Two lock nuts clamp a pair of thrust bearings on a lead screw's journal. The bearings lie deep in a bracket, where no spanner reaches, so something must carry the clamping force out to the nuts.

Datum: the outer face of the bearings' inner ring, on the screw's axis.
- Journal 6 mm. Its M6 x 0.75 thread runs from 3.1 to 10.8 mm.
- Inner ring 9.4 mm across; the fixed outer ring begins at 9.8 mm.
- The bracket's hole round the journal is 14 mm wide. It opens into a window at 4.1 mm, where a spanner fits.
- Two nuts, 3 mm high each, must lie in the window and wholly on the thread.
- The part turns with the screw and passes on 230 N of thrust.
- Water may drip near it. Four a year.

The nuts set the length. They must start beyond 4.1 mm to be in the window, and before 4.8 mm for both to stay on the thread. The sleeve is 4.5 mm long.

Its outside is 9 mm. That covers most of the inner ring's face and cannot touch the outer ring, which stands still. The 6.1 mm bore slides over the thread.

The section is π/4 x (9² - 6.1²) = 34 mm², so 230 N makes 7 MPa. The nuts' clamp presses harder: even at 2 N m they pull about 2 / (0.2 x 0.006) = 1700 N, and with the thrust that makes 56 MPa. Stainless 303 yields at about 200 MPa or more, so strength is easy. Square ends matter more, because a tilted face would bend the screw as the nuts are tightened.

So it is turned and drilled from bar, parted off and then faced to length. Stainless 303 cuts cleanly and stands the drips without a coating, which would add thickness to the clamped faces.

The part in OpenSCAD (millimetres):

```openscad
// Spacer.

$fn = 96;

eps = 0.01;

spacer_d = 9;
spacer_bore = 6.1;
spacer_l = 4.5;

difference() {
    cylinder(d = spacer_d, h = spacer_l);
    translate([0, 0, -eps])
        cylinder(d = spacer_bore, h = spacer_l + 2 * eps);
}
```
